A servo motor's rotor core is built from thin sheets, and this is the repeated one. The core carries magnets in two rows and turns at up to 5000 rpm with 1.92 N m at peak.
- Two packs, each 15.05 mm long: 42 of these sheets and one closing sheet of the same thickness.
- Shaft: 17.02 mm across, with a keyway 3 mm wide whose floor lies 7.55 mm from the axis.
- Magnets: ten to a row, evenly spaced, each spanning 31.4 degrees, with a round inner face of 11.52 mm radius. They are bonded on and must be located sideways.
- The second row must stand 3 degrees from the first, on the same keyway.
- Each pack must be handled as one solid piece before it is pressed on.
- 8.4 million sheets a year.

8.4 million a year means a progressive die, and 15.05 mm over 43 sheets gives 0.35 mm electrical steel.

The 17 mm bore presses onto the shaft, and a 2.96 mm tab enters the keyway. At peak the tabs share 1.92 N m / 8 mm = 240 N over 86 sheets, which is under 3 N each.

The outside is 23 mm, which leaves 0.02 mm for adhesive under the magnets. Between two magnets 4.6 degrees are free, or 0.92 mm. A rib 0.8 mm wide and 0.5 high fits there and places both neighbours.

The ribs stand 1.5 degrees off the tab. Turning a pack over puts them 1.5 degrees to the other side, so the two rows differ by the 3 degrees asked for, and one die makes both.

Five half-sheared pegs, 1.2 mm across and 0.2 high, press into the next sheet's pits and hold the pack together.

The model, in CadQuery:

```python
"""Rotor lamination."""

from math import cos, radians, sin
import cadquery as cq

SHEET = 0.35
LOCK_D, LOCK_H, LOCK_FIT = 1.2, 0.2, 0.01  # half-sheared interlocks: the die presses each sheet's pegs into the pits of the next
POLES, SKEW = 10, 3
CORE_D, CORE_BORE, RIB_W, RIB_H = 23, 17, 0.8, 0.5
TAB_W, TAB_H = 3, 0.9
ROTOR_LOCK_R, ROTOR_LOCKS = 10, range(36, 360, 72)


def polar(r, angle):
    return r * cos(radians(angle)), r * sin(radians(angle))


ROTOR_LOCK_POINTS = [polar(ROTOR_LOCK_R, a) for a in ROTOR_LOCKS]


def rotor_outline():
    """The ribs stand half the skew off the key tab, so that the pack of the second row is the same one turned over."""
    return (
        cq.Sketch()
        .circle(CORE_D / 2)
        .parray(CORE_D / 2, SKEW / 2, 360, POLES)
        .rect(2 * RIB_H, RIB_W)
        .reset()
        .circle(CORE_BORE / 2, mode="s")
        .push([(CORE_BORE / 2, 0)])
        .rect(2 * TAB_H, TAB_W - 0.04)
        .reset()
        .clean()
    )


locks = cq.Workplane("XY").pushPoints(ROTOR_LOCK_POINTS)
pegs = locks.circle((LOCK_D + LOCK_FIT) / 2).extrude(SHEET + LOCK_H)
pits = locks.circle(LOCK_D / 2).extrude(LOCK_H)

result = (
    cq.Workplane("XY")
    .placeSketch(rotor_outline())
    .extrude(SHEET)
    .union(pegs)
    .cut(pits)
)
```
